- Purpose: tie together the outer ends of 26 turbine blades, so that they share the jet's blows.
- Blade tips, in 17-4PH, meet its inside along a cubic curve. Control points, as radius from the axis and depth under the flat inlet plane: 410, 0; 385, 42; 382, 52; 476, 61. The tips must be fixed along all of it.
- Water leaves outward below the ring and must not be blocked.
- The casing leaves room to radius 550.
- Runaway at 1,500 rpm, when each blade pulls with up to 28 kN.
- The finished wheel is balanced to G6.3 and needs a place near its rim where metal can be taken off.
- Mass under 105 kg, in wet, silty surroundings. Yearly need: 60.

One section all round suits a ring-rolled blank turned on a vertical lathe. The tips are welded on, so the ring is 17-4PH like the blades.

The inside follows the tip curve: radius 410 at the top, 395 at the nose and 476 at the underside. The ring stops at the end of that curve, 61 deep, and leaves the outgoing water free.

Outside, a flat top runs to radius 463, then a bevel drops 45 mm to radius 485. Against a square corner the bevel saves about 12 kg and brings the ring to about 92 kg.

The section is 4,270 mm². At runaway its own hoop stress is 7,800 × 69² = 37 MPa. If it carried every blade's full pull, that adds 26 × 28,000 / (2π × 4,270) = 27 MPa, a low total for this steel.

The narrow flat underneath can be ground for balance. Its outer corner is broken by 1.5 mm.

The part in FreeCAD (millimetres):

```python
"""Ring."""

import FreeCAD as App
import Part
from FreeCAD import Vector

INLET_Z = 152  # the flat inlet plane, 152 above the origin; the ring's top lies in it
EDGE_BREAK = 1.5
HUB_R = 230
RING_INNER_R, RING_TOP_R, RING_OUTER_R = 410, 463, 485
RING_DEPTH, BEVEL_DEPTH = 61, 45
CAMBER = [
    [(HUB_R, 12, 0), (HUB_R, 32, 52), (229, 32, 68), (219, 21, 120)],
    [(275, 25, 0), (315, 36, 44), (314, 35, 101), (293, 20, 142)],
    [(320, 24, 0), (339, 30, 35), (366, 33, 125), (424, 11, 127)],
    [(365, 21, 0), (343, 25, 32), (385, 26, 114), (473, 12, 135)],
    [(RING_INNER_R, 19, 0), (385, 24, 42), (382, 30, 52), (476, 9, RING_DEPTH)],
]


def seat(row):
    """The curve set by a row of control points (radius, degrees, depth under the inlet plane); the last row gives the ring's inside."""
    curve = Part.BezierCurve()
    curve.setPoles([Vector(r, 0, INLET_Z - depth) for r, _, depth in row])
    return curve


def ring_section():
    wall = seat(CAMBER[-1])
    bottom_z = INLET_Z - RING_DEPTH
    outline = Part.makePolygon([
        wall.StartPoint,
        Vector(RING_TOP_R, 0, INLET_Z),
        Vector(RING_OUTER_R, 0, INLET_Z - BEVEL_DEPTH),
        Vector(RING_OUTER_R, 0, bottom_z + EDGE_BREAK),
        Vector(RING_OUTER_R - EDGE_BREAK, 0, bottom_z),
        wall.EndPoint,
    ])
    return Part.Face(Part.Wire([wall.toShape()] + outline.Edges))


section = ring_section()
ring = section.revolve(Vector(0, 0, 0), Vector(0, 0, 1), 360)

result = ring
Part.show(result)
```
